Behind a plug with a turning ring, a soft cover must seal the rear, hold a loose keeper forward and support the rope. Measure back from the rear face of the keeper's flange, which is 19.8 mm across and 1.5 mm thick.

- Keeper hub: 16.2 mm diameter at 0, 15.4 at 2.5 and 13.8 at 3.5, where it ends.
- Nylon barrel: 12.2 mm diameter to 11.9, with grooves 1.4 mm wide and 0.4 mm deep starting at 5.0 and 8.0.
- Shrink band: 7 mm diameter to 24.6.
- After that, 6 mm rope with six helical grooves at 18 mm lay. Four hold wires, which fill them only in part; two opposite ones are empty.

The ring just ahead of the flange must stay free. Sensing stops under the cover, so keep it below 80 mm. The 310 N design pull runs through an inner cord, but help from the cover is welcome. Expect coolant, hand bending and -10 to 65 °C. We build 20,000 a year.

Moulding the boot in place lets one shot hold the keeper, fill the barrel's grooves and key into the rope. I use a TPE that bonds to nylon.

The mouth matches the flange at 19.8 mm. The mould can close round the flange, which keeps melt away from the ring. TPE behind the flange and round the hub then holds the keeper forward.

The outside narrows to a 16 mm waist, leaving 1.9 mm of wall over the barrel. Past the barrel's end it drops to 11.4 mm and tapers to 10.6 mm at the tail, so stiffness falls toward the free rope.

The length is 61.5 mm, inside the 80 mm limit. It covers 36.9 mm of bare rope, just over two lays, so all six grooves wind right round the rope twice and help to resist the pull. The two empty ones give the TPE most to key into, a section of about 0.7 mm² each; the wires leave it 0.3 to 0.5 mm² in each of the other four.

CAD program (OpenSCAD, mm):

```openscad
// Socket boot. z = 0 is 6.6 mm ahead of the brief's datum, the rear face of the keeper's flange; back is toward -z.

$fn = 96;

ROPE_D = 6;
PLAY = 0.2;
CUP_REAR = -18.5;
// outside, for the boot
GROOVES = [-11.6, -14.6];
GROOVE_W = 1.4;
GROOVE_DEEP = 0.4;
SHOULDER_T = 2.5;
SOCKET_BARREL_D = 12.2;
LIP_T = 2;
RING_REAR = -SHOULDER_T - PLAY - LIP_T;
KEEPER_AT = RING_REAR - 2 * PLAY;
KEEPER_D = 19.8;
KEEPER_T = 1.5;
KEEPER_HUB = [[16.2, 0], [15.4, 2.5], [13.8, 3.5]];  // diameter, and depth under the boot
SOCKET_BOOT = [[KEEPER_D, 0], [18.8, 3.5, 2], [16.4, 5.5, 3], [16, 12.5, 3], [11.4, 16.5, 6], [10.6, 61.5, 1]];
SOCKET_BOOT_AT = KEEPER_AT - KEEPER_T;
// a band behind the barrel stops the rope's wires unwinding
BAND_D = 7;
BAND_L = 12.7;

function unit(v) = v / norm(v);

function reversed(list) = [for (i = [len(list) - 1 : -1 : 0]) list[i]];

// Points of the arc of radius r that blends corner b, between its neighbours a and c.
function blended(a, b, c, r) =
    let (
        u = unit(a - b),
        v = unit(c - b),
        half = acos(u * v) / 2,
        centre = b + unit(u + v) * r / sin(half),
        start = b + u * r / tan(half) - centre,
        from = atan2(start[1], start[0]),
        turn = sign(cross(v, u)) * (180 - 2 * half),
        steps = ceil($fn * abs(turn) / 360)
    )
    [for (i = [0 : steps]) centre + r * [cos(from + turn * i / steps), sin(from + turn * i / steps)]];

// Revolves an outline of [diameter, z] or [diameter, z, blend radius] about Z.
module turned(corners) {
    n = len(corners);
    points = [for (c = corners) [c[0] / 2, c[1]]];
    rotate_extrude()
        polygon([
            for (i = [0 : n - 1])
                each is_num(corners[i][2])
                    ? blended(points[(i + n - 1) % n], points[i], points[(i + 1) % n], corners[i][2])
                    : [points[i]]
        ]);
}

// Corners of a barrel's grooves and rim, going back.
function grooved(d) =
    let (root = d - 2 * GROOVE_DEEP)
    [
        for (z = GROOVES)
            each [[d, z + 0.3], [root, z], [root, z - GROOVE_W], [d, z - GROOVE_W - 0.1]],
        [d, CUP_REAR + 0.4],
        [d - 0.6, CUP_REAR]
    ];

function keeper_hub() = [for (c = KEEPER_HUB) [c[0], SOCKET_BOOT_AT - c[1]]];

// Corners of the barrel, band and rope that a boot covers, going back.
function under_boot(barrel_d) =
    // The boot also fills the rope's grooves
    concat(
        grooved(barrel_d),
        [[BAND_D, CUP_REAR], [BAND_D, CUP_REAR - BAND_L], [ROPE_D, CUP_REAR - BAND_L]]
    );

function under_socket_boot() =
    let (hub = keeper_hub())
    concat(hub, [[SOCKET_BARREL_D, hub[len(hub) - 1][1]]], under_boot(SOCKET_BARREL_D));

outside = SOCKET_BOOT;
mouth = SOCKET_BOOT_AT;
inside = under_socket_boot();

turned(concat(
    [for (c = outside) [c[0], mouth - c[1], c[2]]],
    [[ROPE_D, mouth - outside[len(outside) - 1][1]]],
    reversed(inside)
));
```
